- The face that grippers and torches bolt to, on a robot's last axis.
- Datum: the reducer output's face; heights toward the tool.
- Output: Ø11 bore on the axis, six M5 threads on Ø21 from 30°, and a 6 mm pin hole at radius 22 and 112.5°.
- Tool side, at height 19, to ISO 9409-1-50: outside 63 h8, recess 31.5 H7 and 6 deep, seven M6 threads and one 6 H7 dowel hole on Ø50, with the dowel at 90°.
- Zero setting: at 270° a ground blade 3.175 mm thick reaches from a slot in the reducer's carrier into one in the flange's rim, which is open toward the reducer; the rim's front 7 mm stay whole.
- Load: 20 kg centred 70 mm ahead of the tool face; 73 Nm peak torque.
- Tools are changed often; coolant and grinding dust.
- 500 a year.

The standard fixes the tool side, so my task is to fit the reducer's six screws beneath it. They lie on Ø21, and their 9.5 mm counterbores stay inside the 31.5 mm recess, so its centring wall is whole. The heads sit fully below the recess floor, on 7.5 mm of metal.

That small circle is the weak point. Six M5 screws at 10 kN and 0.15 friction hold 6 × 10,000 × 0.15 × 0.0105 = 94 Nm against a 73 Nm peak. A diamond pin pressed into the back sets the angle and backs them up. A spigot 7 mm long centres the flange in the output.

I use C45, because the M6 threads and the dowel hole wear with every tool change and aluminium would wear sooner. The flange is turned, then drilled, reamed and tapped, and the zero slot is milled in its rim. Electroless nickel, 8 µm thick, resists coolant. It covers the fits too, since bare C45 would rust there: before plating, their bores and the zero slot are cut 16 µm wider and their outsides 16 µm smaller, so that they come to size with the layer.

The part in CadQuery (millimetres):

```python
"""Tool flange. z = 0 is the centre of the robot's wrist; the reducer output's face, from which the brief measures, lies at z = 125."""

from math import cos, radians, sin
import cadquery as cq

FLANGE_REACH = 144
PLAY = 0.04  # comes off every pilot and shaft that is pushed in by hand
LEAD = 0.5  # lead-in chamfer
PITCH = {3: 0.5, 4: 0.7, 5: 0.8, 6: 1, 8: 1.25, 10: 1.5, 12: 1.75}
CLEARANCE = {3: 3.4, 4: 4.5, 5: 5.5, 6: 6.6, 8: 9, 10: 11, 12: 13.5}
COUNTERBORE = {3: 6.5, 4: 8, 5: 9.5, 6: 11, 8: 14, 10: 18, 12: 20}
PINS = {8: (5, 1.6, 6, 9), 6: (4, 1, 4, 5)}  # diamond pins by the hole that they enter: height of the head, width of its lands, diameter and length of the shank
PIN_LEAD = 0.3  # small, so that the pin's shoulder has a seat
POINT = 0.3  # a 118 degree drill's point, in diameters
MARK = 3.175


def polar(radius, angle):
    return radius * cos(radians(angle)), radius * sin(radians(angle))


def turned(profile):
    """A body of revolution through corners (radius, height)."""
    return cq.Workplane("XZ").polyline(profile).close().revolve(360, (0, 0, 0), (0, 1, 0))


def drill(d, depth, pilot, pilot_depth, lead=0, above=0.01):
    """A hole as the tools leave it, down from its mouth at z = 0; above: how far the cut begins over the mouth."""
    return turned([
        (0, -pilot_depth - POINT * pilot),
        (pilot / 2, -pilot_depth),
        (pilot / 2, -depth),
        (d / 2, -depth),
        (d / 2, -lead),
        (d / 2 + lead, above),
        (0, above),
    ])


J6_OUTPUT_FACE = 125
FLANGE_RECESS, FLANGE_RECESS_FLOOR = 31.5, FLANGE_REACH - 6  # ISO 9409-1-50, H7
FLANGE_SPIGOT, FLANGE_SPIGOT_END = 11, J6_OUTPUT_FACE - 7
spigot = (FLANGE_SPIGOT - PLAY) / 2

# Body, with its recess and the blind hole in the centre
part = turned([
    (0, FLANGE_SPIGOT_END),
    (spigot - LEAD, FLANGE_SPIGOT_END),
    (spigot, FLANGE_SPIGOT_END + LEAD),
    (spigot, J6_OUTPUT_FACE),
    (29, J6_OUTPUT_FACE),
    (29, J6_OUTPUT_FACE + 4),
    (31.5 - LEAD, J6_OUTPUT_FACE + 4),
    (31.5, J6_OUTPUT_FACE + 4 + LEAD),
    (31.5, FLANGE_REACH - 0.8),
    (31.5 - 0.8, FLANGE_REACH),
    (FLANGE_RECESS / 2 + LEAD, FLANGE_REACH),
    (FLANGE_RECESS / 2, FLANGE_REACH - LEAD),
    (FLANGE_RECESS / 2, FLANGE_RECESS_FLOOR),
    (4, FLANGE_RECESS_FLOOR),
    (4, FLANGE_RECESS_FLOOR - 6),
    (0, FLANGE_RECESS_FLOOR - 6 - POINT * 8),
])

# Socket screws into the reducer's output
part = (
    part.copyWorkplane(cq.Workplane("XY", origin=(0, 0, FLANGE_RECESS_FLOOR)))
    .polarArray(21 / 2, 30, 360, 6)
    .cboreHole(CLEARANCE[5], COUNTERBORE[5], 5.5)
)

# Tapped holes for the tool
tap = drill(6, 9, 6 - PITCH[6], 9 + 3 * PITCH[6])
part = part.cut(
    cq.Workplane("XY", origin=(0, 0, FLANGE_REACH))
    .polarArray(50 / 2, 135, 270, 7)
    .eachpoint(lambda place: tool_at(tap, place) if False else tap.val().moved(place), True)
) if False else part.cut(
    cq.Workplane("XY", origin=(0, 0, FLANGE_REACH))
    .polarArray(50 / 2, 135, 270, 7)
    .eachpoint(lambda place: tap.val().moved(place), True)
)

# Reamed hole for the tool's pin
part = part.cut(drill(6, 8, 6 - 0.2, 8 + 1.5, lead=0.3).translate((0, 50 / 2, FLANGE_REACH)))

# Reamed hole for the shank of the diamond pin, from the output's face
shank, length = PINS[6][2:]
part = part.cut(
    drill(shank, length + 0.5, shank - 0.2, length + 0.5 + 1.5, lead=PIN_LEAD)
    .rotate((0, 0, 0), (1, 0, 0), 180)
    .translate((*polar(22, 112.5), J6_OUTPUT_FACE))
)

# Milled zero slot
part = part.cut(
    cq.Workplane(cq.Plane((0, -29.5, J6_OUTPUT_FACE + 6), (0, 0, 1), (0, -1, 0)))
    .slot2D(8 + MARK, MARK)
    .extrude(2.5)
)

result = part
```
